Duct arm between a vacuum nozzle's head and its wheel. Datum: its pivot in the head.
- Head: saddle Ø25.4 × 64.4, open below to the air mouth; journal seats Ø8.3 from x ±32.2 to ±35.6, free to ±39. Rocks 9.5°: 6° up, 3.5° down.
- Above, the head's hood is 37 up at 37 behind; its slot is 76.4 wide. Below, the head's back wall is 6.3 up at 71 behind.
- Ø5 axle, 123 behind and 1.5 lower, carries a wheel Ø37 × 55 and a knuckle 68 wide, which tilts 45°. The knuckle's duct lies between round faces of radius 50 and 22 about the axle.
- Knuckle's side lugs (x 34 to 37.5) need stops: laid down, 9 above the axle, 23 to 32 behind; tilted, 4.2 behind, 24.5 to 32.5 above.
- Parking plate, 1.5 thick, slot 11.5, 21 across its prongs, enters from behind on the left.
- Air: 573 mm² or more, 25 kPa blocked. Pull 100 N; 5 Nm on the stops.
- 300,000 yearly.

Air, pull and wheel load all follow the same line, so the duct itself is the arm: one polypropylene moulding, mostly with 2 mm walls. A long core draws out rearward, and side slides form the flanks, journals and axle hole.

At the front a Ø25 barrel turns in the saddle with 0.2 mm round it, on Ø8 journals. The duct behind starts 60 × 17 mm, about 1,000 mm². Toward the wheel the roof becomes a hood, round about the axle, 0.2 mm outside the knuckle's shell, so the joint stays closed over the whole tilt. Below, a lip laps the inner face in the same way, and four ribs back it against suction.

The fork is 75 mm wide, with cheeks 3 mm thick whose edges form the stops: 5 Nm at 27.5 mm is 91 N a side. The axle's hole is 4.92 mm for a press fit. For parking, a side lug leaves 1.8 mm round an 11 mm neck.

CAD program (FreeCAD, mm):

```python
"""Neck link. x runs to the right, y rearward from the head's front edge, z down from the sole's gliding plane; the pivot in the head is at y 39.5, z -20."""

import FreeCAD as App
import Part
from FreeCAD import Vector
from math import acos, cos, degrees, radians, sin, tan

wall = 2.0
draft = 0.6
seal = 0.2
mouth_y = 39.5
pivot_z, barrel_r, barrel_x, trunnion_d, trunnion_l = -20, 12.5, 32, 8, 5.5
duct_top = -52.4
duct_floor = -31.3
axle_y = 162.5
axle_z = -18.5
axle_d = 5
fork_x, fork_r, boss_h, bridge_y, bridge_z = 37.5, 16, 4.5, 120, -13
park_ys, park_gap, park_lip, park_neck = (149, 176), 1.8, 3, 11
knuckle_x = 34
thrust = 0.35
arch_r = 22
shell_r = 50
lip_z = -6
hood_r = shell_r + seal + wall
hood_angle = -1
upper_stop, lower_stop = [(4.2, -24.5), (4.1, -32.5)], [(23, -9), (32, -9)]  # faces on the fork's cheeks, from the axle
slope = tan(radians(draft))


def rounded(solid, points):
    """A solid extruded along x, its corners given as (y, z, radius) rounded."""
    x = solid.BoundBox.Center.x
    for y, z, *radius in points:
        if radius:
            corner = Vector(x, y, z)
            edge = min(solid.Edges, key=lambda e: e.CenterOfMass.distanceToPoint(corner))
            solid = solid.makeFillet(radius[0], [edge])
    return solid


def both(points):
    """The corners (u, v), followed by their mirror images about the v axis."""
    return [*points, *((-u, v) for u, v in reversed(points))]


def oblong(u0, u1, v0, v1):
    return [(u0, v0), (u1, v0), (u1, v1), (u0, v1)]


def inset(points, distance):
    """The corners of a counterclockwise convex outline, its sides moved in by distance."""
    moved = []
    for i, (u, v) in enumerate(points):
        before, after = points[i - 1], points[(i + 1) % len(points)]
        a = Vector(u - before[0], v - before[1], 0).normalize()
        b = Vector(after[0] - u, after[1] - v, 0).normalize()
        shift = (b - a) * (distance / a.cross(b).z)
        moved.append((u + shift.x, v + shift.y))
    return moved


def polygon_face(corners):
    return Part.Face(Part.makePolygon([*corners, corners[0]]))


def prism(points, start, end, lean=0.0, plane="XY"):
    """The outline extruded from start to end across the plane, its walls leaning in by lean degrees."""

    def at(u, v, w):
        return {"XY": Vector(u, v, w), "XZ": Vector(u, w, v), "YZ": Vector(w, u, v)}[plane]

    near = [at(p[0], p[1], start) for p in points]
    if lean == 0:
        return polygon_face(near).extrude(at(0, 0, end - start))
    far = [at(u, v, end) for u, v in inset(points, abs(end - start) * tan(radians(lean)))]
    sides = [[near[i - 1], near[i], far[i], far[i - 1]] for i in range(len(near))]
    return Part.makeSolid(Part.makeShell([polygon_face(corners) for corners in (near, far, *sides)]))


def rod(d, y, z, start, end):
    """A cylinder along x."""
    return Part.makeCylinder(d / 2, end - start, Vector(start, y, z), Vector(1, 0, 0))


def polar(r, angle, y=0.0, z=0.0):
    """A point (y, z) about a cross axis; the angle runs from -z toward +y."""
    return y + r * sin(radians(angle)), z - r * cos(radians(angle))


def link_plan():
    return both([(barrel_x, 20), (barrel_x, 55), (fork_x, 62), (fork_x, 200)])


def about_axle(r, angle):
    return polar(r, angle, axle_y, axle_z)


def under_hood(inset, points, half=200.0):
    """A side view of the link, extruded to both sides: a straight roof runs into a hood that is round about the axle, so that the knuckle's shell always lies against it; points close it."""
    r, top = hood_r - inset, duct_top + inset
    valley_z = top - (axle_y - 0.75 * r - mouth_y) * slope
    angle = -degrees(acos((axle_z - valley_z) / r))
    start, middle, end = (Vector(-half, *about_axle(r, a)) for a in (angle, (angle + hood_angle) / 2, hood_angle))
    arc = Part.Arc(start, middle, end).toShape()
    rest = Part.makePolygon([end, *(Vector(-half, p[0], p[1]) for p in points), start])
    solid = Part.Face(Part.Wire([arc, *rest.Edges])).extrude(Vector(2 * half, 0, 0))
    return rounded(solid, [*points, (*about_axle(r, angle), 4 + inset)])


def link_duct():
    """All that lies between the link's side walls, from the barrel rearward."""
    floor, lip = duct_floor - wall, axle_z + lip_z
    lip_angle = -degrees(acos(-lip_z / (arch_r + seal)))
    side = under_hood(wall, [about_axle(hood_r + 9, hood_angle), (215, -85), (215, 5), (139.2, 5), (139.2, bridge_z - wall + 0.1), (129.5, bridge_z - wall), (129.5, lip + 0.15),
                             about_axle(arch_r + seal, lip_angle), about_axle(arch_r + seal, lip_angle + 5.5), (123, lip - wall - 0.2, 8), (114, floor + 74 * slope, 10),
                             (mouth_y + 8, floor), (mouth_y + 8.7, duct_top + wall)])
    inner, taper = knuckle_x + thrust + 0.2, 0.009
    plan = both([(barrel_x - wall - 0.2, 30), (barrel_x - wall, 56), *((inner + (y - axle_y) * taper, y) for y in (63, 220))])
    duct = side.common(prism(plan, -90, 10))
    for x in (-18, -6, 6, 18):  # ribs back the lip against suction
        duct = duct.cut(prism(oblong(x - 0.8, x + 0.8, lip - 1, bridge_z - 1), 129, 136.2, draft, "XZ"))
    return duct


def link_window():
    side = [(mouth_y - 9.2, 0), (mouth_y - 8.7, duct_top + wall, 8.6), (mouth_y + 8.7, duct_top + wall), (mouth_y + 9.2, 0)]
    window = rounded(prism(side, -200, 200, plane="YZ"), side)
    return window.common(prism(oblong(wall - barrel_x - 0.2, barrel_x - wall + 0.2, 20, 60), 0, -55, draft))


def parking_lug():
    """The cored lug by which the nozzle hangs in the cleaner's holder."""
    front, rear = park_ys
    plate = [(front, -12.5, 1), (155, -12), (158, -8.5, 3), (167, -8.5, 1), (169, -10.5), (rear, -10.8, 1), (rear - 1, -27, 2), (front + 10, -27, 2)]
    end, half = rear - park_lip - wall, park_neck / 2 - wall
    core = [(front + 9, axle_z - half), (end, axle_z - half), (end, axle_z + half), (front + 4, axle_z + half)]
    pocket = prism(core, -fork_x, -fork_x - boss_h, -1, "YZ")  # widens outward
    return rounded(prism(plate, -fork_x, -fork_x - boss_h, plane="YZ"), plate).cut(pocket)


def parking_slot():
    """The gap round the lug's neck, which widens rearward to lead the holder in."""
    front, rear = park_ys
    grow = (215 - front) * slope
    gap = prism(oblong(-fork_x - park_gap - grow, -fork_x + grow, axle_z - 11 - grow, axle_z + 11 + grow), 215, front, draft, "XZ")
    return gap.cut(prism(oblong(-50, -30, axle_z - park_neck / 2, axle_z + park_neck / 2), front, rear - park_lip, draft, "XZ"))


stops = [(axle_y + y, axle_z + z) for y, z in (upper_stop[1], upper_stop[0])], [(axle_y + y, axle_z + z) for y, z in lower_stop]
(tail_y, tail_z), front, rear = stops[1][1], mouth_y - barrel_r, mouth_y + barrel_r
side = [*stops[0], (axle_y + 4.3, axle_z - 19, 2), (axle_y + 19, tail_z, 3), (tail_y, tail_z), (tail_y + 0.1, tail_z + 2.5, 2),  # the stop tails
        about_axle(fork_r, 139), about_axle(fork_r, -152), (139, bridge_z), (bridge_y + 0.3, bridge_z), (bridge_y, axle_z + lip_z - 1.3),
        (113, duct_floor + 73 * slope, 8), (rear + 0.2, duct_floor + barrel_r * slope), (rear, pivot_z), (front, pivot_z), (front + 1.8, duct_top, 10.5)]
link = under_hood(0, side, fork_x)
roof_edges = []
for edge in link.Edges:
    center = edge.CenterOfMass
    if abs(center.x) > barrel_x and center.z < duct_top and 60 < center.y < axle_y - 5:
        roof_edges.append(edge)
link = link.makeFillet(2, roof_edges)
link = link.fuse(rod(2 * barrel_r, mouth_y, pivot_z, -barrel_x, barrel_x)).fuse(rod(2 * fork_r, axle_y, axle_z, -fork_x, fork_x))
link = link.common(prism(link_plan(), -90, 10))
y, z = about_axle(hood_r, hood_angle - 9)  # keeps the hood's edge off the shell under suction
link = link.fuse(prism(oblong(-knuckle_x, knuckle_x, y - 0.8, y + 0.8), z + 0.5, z - 4, 1))
link = link.cut(link_duct()).cut(link_window())
z = bridge_z + 1
left, right = Vector(-knuckle_x, 139.2, z), Vector(knuckle_x, 139.2, z)
arc = Part.Arc(left, Vector(0, 136.2, z), right).toShape()
back = Part.makePolygon([right, Vector(knuckle_x, 139.3, z), Vector(-knuckle_x, 139.3, z), left])
link = link.cut(Part.Face(Part.Wire([arc, *back.Edges])).extrude(Vector(0, 0, -wall - 1.2)))
for y, z in ((127.7, bridge_z - 3), (126.3, axle_z + lip_z - 0.2)):  # stepped pockets
    pocket = prism(oblong(1.3, fork_x - 2.3, bridge_y + 1.9, y), bridge_z, z, 1)
    link = link.cut(pocket).cut(pocket.mirror(Vector(0, 0, 0), Vector(1, 0, 0)))
trunnion = rod(trunnion_d, mouth_y, pivot_z, barrel_x, barrel_x + trunnion_l)
trunnion = trunnion.cut(rod(trunnion_d / 2, mouth_y, pivot_z, barrel_x, barrel_x + trunnion_l))
link = link.fuse(trunnion).fuse(trunnion.mirror(Vector(0, 0, 0), Vector(1, 0, 0)))
boss = rod(12, axle_y, axle_z, fork_x, fork_x + boss_h)  # axle boss
link = link.fuse(boss.makeFillet(1, [max(boss.Edges, key=lambda e: e.CenterOfMass.x)]))
link = link.fuse(parking_lug()).cut(parking_slot())
link = link.cut(rod(axle_d - 0.08, axle_y, axle_z, -200, 200))

result = link.removeSplitter()
Part.show(result)
```
